This is the landing gear for the left side of a 45 kg spraying drone.

Datum: the ground under the body's centre, x to the left, y rearward. Two sockets take round ends of 20 mm. Their axes pass through (98.2, −185.7, 326) and (107.0, 229.5, 386). Both lean 22° from the vertical going down: the front one forward, heading 28° outboard, and the rear one rearward, heading 18° outboard. Each end seats 10 mm along the axis from those points, and an M4 bolt crosses it at 27 mm, level and square to the axis.

Two rubber feet, 32 mm across and 76 long, slide onto the gear and stand at x 157, y −174 and y 247. A cross bar along x meets the front leg at z 187 with another M4 bolt, square to both bar and leg.

A hard landing puts 388 N on the front foot and 273 N on the rear one. Wet fields, fertiliser and hosing are normal. Yearly need: 1,500.

One bent tube can be both legs and the runner, with no joints to loosen or corrode. I use aluminium 6061-T6, 20 x 1.5 mm, bent in the T4 temper on a mandrel, then aged and anodised. All eight bends have the same 40 mm radius, so one tool makes them.

The front leg is loaded most. Its knee lies 98 mm from the middle of the foot, so 388 N gives 38 N m, and with a section modulus of 375 mm³ that is 101 MPa. At the cross bar's bolt hole 27 N m act on about 260 mm³, or 104 MPa. The metal yields at 276.

The tube runs level at z 16 through each foot, which brings the rubber to the ground. Between the feet it rises to z 105. Three 4.5 mm holes are drilled in a jig after bending. The legs lean apart, so the sockets go onto the tube before it is fitted to the body.

CAD program (FreeCAD, mm):

```python
"""Left skid."""

import math
import FreeCAD as App
import Part
from FreeCAD import Vector

FRONT_Z, REAR_Z = 357, 417  # heights of the drone's front and rear arms; the sockets' points lie 31 lower


def slope(degrees):
    return math.tan(math.radians(degrees))


def polar(radius, degrees):
    return radius * math.cos(math.radians(degrees)), radius * math.sin(math.radians(degrees))


FRONT_FLOOR, REAR_FLOOR = FRONT_Z - 31, REAR_Z - 31
SKID_D = 20
SKID_WALL = 1.5
SKID_BEND = 40
FOOT_D = 32
SKID_X = 157
LEG_TILT, LEG_TURN, SKID_LEAN = 22, (28, 18), 0.19  # off the vertical; front and rear leg's heading off the long axis; x lost for each mm of height
SKID_LINE = [(-271, 87), (-234, FOOT_D / 2), (-114, FOOT_D / 2), (-43, 105), (106, 105), (184, FOOT_D / 2), (306, FOOT_D / 2), (349, 75)]  # y, z
LEG_STOP = 10
LEG_BOLT = 27
BAR_Z = 187

KNEES = [Vector(SKID_X - (z - FOOT_D / 2) * SKID_LEAN, y, z) for y, z in SKID_LINE]


def leg_place(fore, z):
    """On a leg's axis at height z, turned so that the leg leans toward +x on its way down."""
    knee, turn = (KNEES[0], LEG_TURN[0] - 90) if fore < 0 else (KNEES[-1], 90 - LEG_TURN[1])
    dx, dy = polar((z - knee.z) * slope(LEG_TILT), turn)
    return App.Placement(Vector(knee.x - dx, knee.y - dy, z), App.Rotation(Vector(0, 0, 1), turn))


LEG_AXIS = App.Placement(Vector(0, 0, 0), App.Rotation(Vector(0, 1, 0), -LEG_TILT))
LEGS = [leg_place(-1, FRONT_FLOOR) * LEG_AXIS, leg_place(1, REAR_FLOOR) * LEG_AXIS]  # front, rear


def skid_points():
    front, rear = [leg.multVec(Vector(0, 0, -LEG_STOP)) for leg in LEGS]
    return [front, *KNEES, rear]


def bent_path(points, radius):
    """A line through the points, with its corners rounded to the radius."""
    edges = []
    start = points[0]
    for before, corner, after in zip(points, points[1:], points[2:]):
        back = (before - corner).normalize()
        ahead = (after - corner).normalize()
        half = back.getAngle(ahead) / 2
        reach = radius / math.tan(half)
        middle = corner + (back + ahead).normalize() * (radius / math.sin(half) - radius)
        arc_start, arc_end = corner + back * reach, corner + ahead * reach
        edges.append(Part.LineSegment(start, arc_start).toShape())
        edges.append(Part.Arc(arc_start, middle, arc_end).toShape())
        start = arc_end
    edges.append(Part.LineSegment(start, points[-1]).toShape())
    return Part.Wire(edges)


def cross_hole(centre, along):
    """A bolt hole across the tube, centred on the tube's axis."""
    along = Vector(along).normalize()
    return Part.makeCylinder(4.5 / 2, SKID_D + 1, centre - along * (SKID_D / 2 + 0.5), along)


def skid_holes():
    bolts = [cross_hole(leg.multVec(Vector(0, 0, -LEG_BOLT)), leg.Rotation.multVec(Vector(0, 1, 0))) for leg in LEGS]
    bar_end = leg_place(-1, BAR_Z).Base
    tee_way = Vector(-1, 0, 0).cross(LEGS[0].Rotation.multVec(Vector(0, 0, 1)))
    return [*bolts, cross_hole(bar_end, tee_way)]


points = skid_points()
path = bent_path(points, SKID_BEND)


def rod(radius):
    profile = Part.Wire([Part.makeCircle(radius, points[0], points[1] - points[0])])
    return path.makePipeShell([profile], True, False)


loop = rod(SKID_D / 2).cut(rod(SKID_D / 2 - SKID_WALL))
for hole in skid_holes():
    loop = loop.cut(hole)

result = loop
Part.show(result)
```
